Design a compression link between a piston rod and a gripper jaw, carrying up to 3.7 kN from one 6 mm dowel to another 16 mm away. At the rod's dowel it shares a 12.7 mm wide clevis with a second link, 5.8 mm thick with a 4.5 mm eye radius, which lies in the middle plane. Neither link may twist the rod. Beyond the clevis it runs in the gripper body's slot, 12.5 mm wide, whose walls also keep the jaw's dowel in. At the jaw's dowel it enters a 6 mm wide gap with its floor 5 mm from the dowel's axis; the jaw's cheeks beside that gap are 12.3 mm over all and end in a 4.5 mm radius. The joints rock in grease. 600 are needed a year.

To push in the middle plane while another link occupies it, this one straddles its neighbour. It is 12.2 mm thick at the rod end, 0.15 mm clear of the slot and 0.25 mm clear of the clevis on each side, with a 6 mm fork. At the jaw end it thins to a 5.8 mm tongue.

Fork floor and tongue shoulders both lie 5 mm from their dowels, which clears the 4.5 mm eyes by 0.5 mm. A solid block 6 mm long is left between them to tie the two cheeks together.

Each cheek is 3.1 mm thick and bears on 2.8 mm after its chamfer: 3,700/(6 × 5.6) = 110 MPa. The tongue bears on 5.2 mm, at 119 MPa. That suits case-hardened 16MnCr5, milled and then ground in the eyes. The fork's mouth is chamfered to lead the other link in.

The part in CadQuery (millimetres):

```python
"""Forked link."""

from math import sqrt
import cadquery as cq

EDGE = 0.5
LEAD_IN = 0.3
SLOT_W = 12.5
FORK_W, FORK_ROOT_R = 6, 0.5
LINK_LENGTH, LINK_T, FORKED_T = 16, FORK_W - 0.2, SLOT_W - 0.3
EYE_R, EYE_CLEAR, WAIST_R = 4.5, 5, 20
DOWEL_D = 6
DOWEL_RUN_D = DOWEL_D + 0.03  # runs on both dowels; the jaw's pushes in by hand, and the walls of the body's slot keep it in
FORK_DEPTH = EYE_CLEAR + EYE_R
BOTH = (1, -1)


def facing(point, normal):
    return cq.Workplane(cq.Plane(origin=point, xDir=(1, 0, 0), normal=normal))


def fork_gap():
    """The gap that takes a link's eye, from its floor along -X, with a lead-in at the tip."""
    tip = cq.Workplane("XY", origin=(EYE_CLEAR - FORK_DEPTH, 0, 0))
    gap = tip.box(2 * FORK_DEPTH, FORK_W, 2 * EYE_CLEAR).edges("|Z").fillet(FORK_ROOT_R)
    lead_in = (
        cq.Workplane("XY", origin=(EYE_CLEAR - FORK_DEPTH, 0, 0))
        .rarray(1, FORK_W, 1, 2)
        .polygon(4, 2 * EDGE)
        .extrude(EYE_CLEAR, both=True)
    )
    return gap.union(lead_in)


def link_outline():
    """Two eyes and a waist."""
    middle = LINK_LENGTH / 2
    centre = sqrt((EYE_R + WAIST_R) ** 2 - middle**2)
    x, y = (v * EYE_R / (EYE_R + WAIST_R) for v in (middle, centre))
    return (
        cq.Workplane("XZ")
        .moveTo(x, y)
        .threePointArc((-EYE_R, 0), (x, -y))
        .threePointArc((middle, WAIST_R - centre), (LINK_LENGTH - x, -y))
        .threePointArc((LINK_LENGTH + EYE_R, 0), (LINK_LENGTH - x, y))
        .threePointArc((middle, centre - WAIST_R), (x, y))
        .close()
    )


def eyes(inner, outer):
    """Both mouths of a link's two eyes, which are this thick."""
    return [facing((x, s * t / 2, 0), (0, s, 0)) for x, t in ((0, inner), (LINK_LENGTH, outer)) for s in BOTH]


link = link_outline().extrude(FORKED_T / 2, both=True)

# The outer eye is a tongue for the jaw's fork, and the inner one is forked round the other link
beside_tongue = (
    cq.Workplane("XY", origin=(LINK_LENGTH, 0, 0))
    .rarray(1, LINK_T + FORKED_T, 1, 2)
    .box(2 * EYE_CLEAR, FORKED_T, 2 * EYE_CLEAR)
    .edges("|Z")
    .fillet(FORK_ROOT_R)
)
link = link.cut(beside_tongue).cut(fork_gap())
for mouth in eyes(FORKED_T, LINK_T):
    link = link.copyWorkplane(mouth).cskHole(DOWEL_RUN_D, DOWEL_RUN_D + 2 * LEAD_IN, 90, FORKED_T / 2)

result = link
```
